A quartz tube, 148.5 to 151.5 mm in diameter, is sealed into a water-cooled steel flange by silicone O-rings of 5 mm cord; this part presses the outer ring onto the glass. Distances count from the flange's face. The flange's bore is 162 mm, and with a 150 mm tube a loose flat spacer, with a second O-ring behind it, lies 7.5 mm inside. Six M6 threads stand on a 174 mm circle in that face, and the flange is 192 mm across. A loose shim, 3 mm for a 150 mm tube and 1.5 to 4.5 mm for others, lies between flange and part and must stop it solidly. The ring should end up squeezed by about 20 % with its room not quite full. A furnace collar stands 57 mm away. It works beside cooling water and must not rust; 80 are needed a year.

A plain nose would squash the ring only lengthwise. I give the nose a 45° inner cone, which drives the ring against both the glass and the spacer. Tube, spacer and cone enclose a triangle with 6.8 mm legs. Its inscribed circle is 6.8 × 0.586 = 3.98 mm across, so the 5 mm cord is squeezed 20 %. The triangle's 23.1 mm² is 85 % filled by the cord.

The nose is 9 mm long and 161.6 mm in diameter, an easy fit in the bore. Its tip stops 1.5 mm short of the spacer when the plate is solid on a 3 mm shim. The 152.5 mm bore clears the largest tube by 0.5 mm all round.

The plate is 192 mm across and 9 mm thick, with six 6.6 mm holes. It is turned from 304 hollow bar, which wastes little metal on such a ring, and then drilled.

CAD program (CadQuery, mm):

```python
"""Seal gland. z = 0 is the plate's face on the shim, 3 mm outside the flange's face with a 150 mm tube; +z points into the flange."""

import math
import cadquery as cq

CLEAR = {3: 3.4, 4: 4.5, 5: 5.5, 6: 6.6, 8: 9}
TUBE_D = 150
TUBE_SEAT = TUBE_D + 2.5
FLANGE_D = 192
FLANGE_BOLTS = 6
FLANGE_PCD = 174
GLAND_T = 9
GLAND_NOSE = 9
GLAND_LIP = 1.5
SEAL_BORE = 162
SEAL_CONE = 6.8


def bolt_circle():
    turns = [math.radians((k + 0.5) * 360 / FLANGE_BOLTS) for k in range(FLANGE_BOLTS)]
    return [(FLANGE_PCD / 2 * math.cos(a), FLANGE_PCD / 2 * math.sin(a)) for a in turns]


def cone_gap(d):
    """How far a seal's cone stands off the spacer at a diameter."""
    return SEAL_CONE - (d - TUBE_D) / 2


seat, nose = TUBE_SEAT / 2, SEAL_BORE / 2 - 0.2

spigot = (
    cq.Workplane("XZ")
    .polyline([
        (seat, 0),
        (nose, 0),
        (nose, GLAND_NOSE),
        (TUBE_D / 2 + SEAL_CONE - GLAND_LIP, GLAND_NOSE),
        (seat, GLAND_NOSE + GLAND_LIP - cone_gap(TUBE_SEAT)),
    ])
    .close()
    .revolve(360, (0, 0), (0, 1))
)

gland = (
    cq.Workplane("XY")
    .circle(FLANGE_D / 2)
    .extrude(-GLAND_T)
    .edges("%CIRCLE")
    .chamfer(1)
    .faces("<Z")
    .workplane()
    .hole(TUBE_SEAT)
    .pushPoints(bolt_circle())
    .hole(CLEAR[6])
    .union(spigot)
)

result = gland
```
